We want a fixed threaded neck that holds a turning hose connector on a pool cleaner. Heights are along the swivel axis, from the ball's centre, in mm.

It is trapped between two housing halves, in a groove Ø55.4, from 31.5 to 34.45 at its rim, with flats 49.3 apart; its roof slopes up to 35.05 at the hole. Above that the housing's hole is Ø48.3, and the next parts leave Ø48.4. A hand nut, M48 × 2, screws on from above; its thread runs from 56 to 62.6. A stop inside the nut, of 43.6 inner diameter, must meet your top end at 65.

Inside turns the Ø33 connector. It runs in a plain bush 16 long, Ø41.7 at the top and 41.4 at the bottom, where a bevel leaves an end face of Ø40.3. You hold it by a press fit, top ends level. Below it a Ø33 sleeve turns, up to 37.5. The hose can pull with 100 N through the nut. Wet, chlorinated, no grease. Quantity: 20,000 a year.

The thread is undone by hand after seasons in water, so I choose acetal: it slides dry and hardly swells. The collar is moulded in two halves round a core from each end, and the M48 × 2 thread is chased afterwards.

A 3 mm flange, 54 mm across, sits in the housing's groove. Two flats, 49 mm apart, keep it from turning with the nut.

The bush's seat runs from height 49 to 65 and tapers with the bush, so it presses tight only at the end of its travel. A shoulder stops it there. If it opened at Ø40.2, it would catch the bush's Ø40.3 end face by less than 0.1 mm all round. So the bore between shoulder and flange is 1 mm narrower than that would give, Ø39.2 at the shoulder, and some 0.5 mm bears. Outside that seat the wall is about 2 mm under the thread: 100 N on 270 mm² is 0.4 N/mm².

Above the thread a plain nose of 45 mm leads the nut on and gives its stop a square end face. At the bottom the bore narrows to 34.4 mm, which clears the turning sleeve by 0.7 mm all round.

The model, in CadQuery:

```python
"""Swivel collar."""

import cadquery as cq

WAIST_R = 17.2
THREAD_R = 24
THREAD_TO = 62.6
COLLAR_FROM = 31.5
COLLAR_TO = 65
COLLAR_FLANGE_R, COLLAR_FLANGE_T, COLLAR_FLAT, COLLAR_NOSE_R = 27, 3, 24.5, 22.5
BUSH_R = 20.8
BUSH_L = 16
BUSH_TAPER = 0.15

top, seat = COLLAR_FROM + COLLAR_FLANGE_T, COLLAR_TO - BUSH_L

# The shoulder below the seat reaches in past the bush's bevel, to stop the bush.
collar = (
    cq.Workplane("XZ")
    .polyline([
        (WAIST_R, COLLAR_FROM), (COLLAR_FLANGE_R, COLLAR_FROM), (COLLAR_FLANGE_R, top), (THREAD_R, top + 0.5),
        (THREAD_R, THREAD_TO - 1.3), (COLLAR_NOSE_R, THREAD_TO), (COLLAR_NOSE_R, COLLAR_TO),
        (BUSH_R + 0.5, COLLAR_TO), (BUSH_R, COLLAR_TO - 0.8), (BUSH_R - BUSH_TAPER, seat + 0.8),
        (BUSH_R - BUSH_TAPER - 0.01, seat), (BUSH_R - 1.2, seat), (BUSH_R - 1.5, top - 0.5),
        (WAIST_R + 0.8, top - 0.5), (WAIST_R, top - 1.2),
    ])
    .close()
    .revolve(360, (0, 0, 0), (0, 1, 0))
)

flats = (
    cq.Workplane("XY", origin=(0, 0, COLLAR_FROM))
    .pushPoints([(0, side * (COLLAR_FLAT + 30) / 2) for side in (-1, 1)])
    .rect(40, 30 - COLLAR_FLAT)
    .extrude(COLLAR_FLANGE_T + 1)
)

result = collar.cut(flats)
```
